A small electric cylinder needs a mount between its gearmotor and its lead screw. It must keep the screw's thrust off the gearhead and stop the motor from turning.

All distances run forward from the gearhead's front face. The gearhead is 10 mm across, with an M5 x 0.5 threaded nose 2 mm long and a 2 mm shaft through it. The housing bore is 10 mm. Two loose 2 mm pins cross that bore, parallel to each other, 4.4 mm either side of the axis with their centres at 1.1 mm; they are the only support. A thrust bearing, 8 mm across and 3.5 long, starts at 3.1 mm. The screw's 6 mm collar follows it up to 7.5 mm, and a fixed bush closes the bore at 7.55 mm.

The thrust toward the motor reaches 400 N, and the torque 60 N mm. The inside is greased and closed. We build 400 a year.

The part is a cup on a threaded floor. The thread takes the gearhead's nose, the cup holds the bearing, and two steps milled across the rear sit on the loose pins. So the thrust goes from bearing to floor to pins and never enters the gearhead.

Each step is 2.1 mm high, exactly the top of the pins, and its flat lies 3.35 mm from the axis, 0.05 clear of the pin. The flats carry the motor's torque. It reaches them through the thread, which would unscrew when the motor runs one way, so the nose is cleaned of grease and fixed with thread locker. At 5 MPa over π × 5 × 2 = 31 mm² that holds 31 × 5 × 2.5 = 390 N mm, against 60. Between step and bearing seat 1 mm of metal remains. Half the thrust shears it over about 5.9 mm: 200 / 5.9 = 34 MPa.

The cup's wall is just under 1 mm, between an 8.05 mm bore and a 9.96 mm outside that slides in the housing. With walls that thin I take 7075. It is turned in one setting so that thread and bearing seat share an axis, and it ends at 7.5 mm, 0.05 short of the bush. It has no coating, only tumbled edges.

The part in CadQuery (millimetres):

```python
"""Motor mount."""

import cadquery as cq

PLAY = 0.04  # the outside is this much smaller than the housing's bore
MOTOR_D = 10
MOTOR_NOSE = 5
KEEPER_X = 4.4
KEEPER_STEP = 2.1
MOUNT_FLOOR, MOUNT_BORE = 3.1, 8.05
BEARING_W = 3.5
SCREW_COLLAR = (6, 0.9)
MOUNT_L = MOUNT_FLOOR + BEARING_W + SCREW_COLLAR[1]

KEEPER_FLOOR = KEEPER_X - KEEPER_STEP / 2


def mount_profile():
    r = MOTOR_D / 2 - PLAY / 2
    return [
        (MOTOR_NOSE / 2, 0),
        (r - 0.2, 0),
        (r, 0.2),
        (r, MOUNT_L - 0.2),
        (r - 0.2, MOUNT_L),
        (MOUNT_BORE / 2, MOUNT_L),
        (MOUNT_BORE / 2, MOUNT_FLOOR),
        (MOTOR_NOSE / 2, MOUNT_FLOOR),
    ]


keeper_steps = (
    cq.Workplane("XY")
    .pushPoints([(side * (KEEPER_FLOOR + 6) / 2, 0) for side in (-1, 1)])
    .rect(6 - KEEPER_FLOOR, 12)
    .extrude(KEEPER_STEP)
)

mount = (
    cq.Workplane("XZ")
    .polyline(mount_profile())
    .close()
    .revolve(360, (0, 0, 0), (0, 1, 0))
    .cut(keeper_steps)
)

result = mount
```
